Design the lever that joins a tilting robot head to its shaft. Two work side by side, 36 apart, with cables between them.

- Datum: tilt axis; X points out through the face, Y up it. At rest the face leans back 15 degrees.
- Shaft: 10 across, with a 3 mm cross pin, 20 long.
- Head arm: 8 × 26, meets the lever at X 72, Y 44 to 70. Two M4 screws at Y 48.5 and 65.5; a 4 mm dowel at Y 57 stands out 6.
- Travel: 10 degrees down, 20 up. A fixed post with a 15 mm rubber sleeve, 24 from the axis and 60 degrees below X at rest, must stop it 2 degrees beyond either end.
- A fixed dome, radius 77 to 80, surrounds the axis. Its opening is 48 wide, starts 43 above the axis and ends 4.5 in front of it.
- Loads: 2 kg head, 6.8 N m into the stop.
- 1,200 a year.

The lever is flat, and its outline does most of the work, so I laser-cut it from 8 mm aluminium. Eight matches the arm and leaves 2 mm beside an M4 thread in the edge and 2.5 mm beside the cross pin. At 18 mm from the middle the levers keep 2 mm to the sides of the opening.

The stops are cut into the profile. A notch round the post spans 70 degrees: 30 of travel, 4 of overrun, and 36 for the sleeve as seen from the axis. Its two sides meet the rubber, so no extra stop parts are needed.

Where the lever passes the dome it narrows to a spoke between 34 and 47.5 degrees above X. Leaned fully down or up, the spoke then still clears the opening's edges. It is about 16 mm wide at its narrowest, ample for half of a 2 kg head. Beyond the dome it widens to the arm's seat, with two M4 threads and a dowel hole that sets the arm's position before the screws go in.

CAD program (CadQuery, mm):

```python
"""Tilt lever. X runs out to the face and Y up it. The two sides of the notch are the stops; the spoke passes through the opening of the dome."""

import math
import cadquery as cq

FACE_LEAN = 15
TILT_RANGE = (-10, 20)
TILT_OVERRUN = 2
STOP_SLEEVE = (15, 11.6, 10)
TILT_BEARING = (10, 19, 5)
TILT_STOP = (24, -45)
LEVER_T = 8
LEVER_HUB = 11
LEVER_REACH = 72
LEVER_PAD = (44, 70)
LEVER_NOTCH, ARM_HOLES, CROSS_PIN = (15.5, 29), (48.5, 65.5), (3, 20)
SPOKE_R, SPOKE_ARC, PAD_BACK = 70, (34, 47.5), 54  # the part of a lever that passes through the dome
DOWEL_D = 4
ARM_DOWEL_OUT = 6
DOWEL_SLIP = DOWEL_D + 0.1


def tan(degrees):
    return math.tan(math.radians(degrees))


def polar(radius, degrees):
    return (radius * math.cos(math.radians(degrees)), radius * math.sin(math.radians(degrees)))


def blind(v, d, depth):
    """A blind hole into the face at height v, with the drill's point."""
    return (
        cq.Workplane("XY", origin=(LEVER_REACH, v, LEVER_T / 2))
        .polyline([(0, 0), (0, d / 2), (-depth, d / 2), (-depth - d / 2 * tan(31), 0)])
        .close()
        .revolve(360, (0, 0), (1, 0))
    )


LEVER_THREAD = (4, 11, 3.3, 14)
ARM_MIDDLE = sum(LEVER_PAD) / 2

(r, at), (root, tip), (low, high), hub, (under, over) = TILT_STOP, LEVER_NOTCH, LEVER_PAD, LEVER_HUB, SPOKE_ARC
spread = math.degrees(math.asin(STOP_SLEEVE[0] / 2 / r)) + TILT_OVERRUN
down, up = at - FACE_LEAN + spread - TILT_RANGE[0], at - FACE_LEAN - spread - TILT_RANGE[1]
outline = [
    (PAD_BACK, high), (PAD_BACK, PAD_BACK * tan(over)), (hub / tan(over), hub), (-hub, hub), (-hub, -8),
    polar(tip, up - 22), polar(tip, up), polar(root, up), polar(root, down), polar(tip + 6, down),
    polar(SPOKE_R, under), (low / tan(under), low), (LEVER_REACH, low), (LEVER_REACH, high),
]

lever = cq.Workplane("XY").polyline(outline).close().extrude(LEVER_T)
lever = lever.edges(cq.selectors.NearestToPointSelector((-hub, hub, LEVER_T / 2))).fillet(7)
lever = (
    lever.edges("|Z")
    .filter(lambda e: 0 < e.Center().x < LEVER_REACH - 1 and e.Center().y > 0)
    .fillet(4)
)
lever = lever.edges("|Z").filter(lambda e: e.Center().y < -5).fillet(1.5)

# bearing bore and cross pin
lever = lever.cut(cq.Workplane("XY").circle(TILT_BEARING[0] / 2).extrude(2 * LEVER_T, both=True))
lever = lever.cut(
    cq.Workplane("XZ", origin=(0, LEVER_HUB, LEVER_T / 2)).circle(CROSS_PIN[0] / 2).extrude(40, both=True)
)

# a thread lies on a deeper core hole
thread_d, thread_depth, core, drilled = LEVER_THREAD
lever = lever.cut(
    cq.Workplane("YZ", origin=(LEVER_REACH, 0, LEVER_T / 2))
    .pushPoints([(v, 0) for v in ARM_HOLES])
    .circle(thread_d / 2)
    .extrude(-thread_depth)
)
for v in ARM_HOLES:
    lever = lever.cut(blind(v, core, drilled))
lever = lever.cut(blind(ARM_MIDDLE, DOWEL_SLIP, ARM_DOWEL_OUT + 2))

result = lever
```
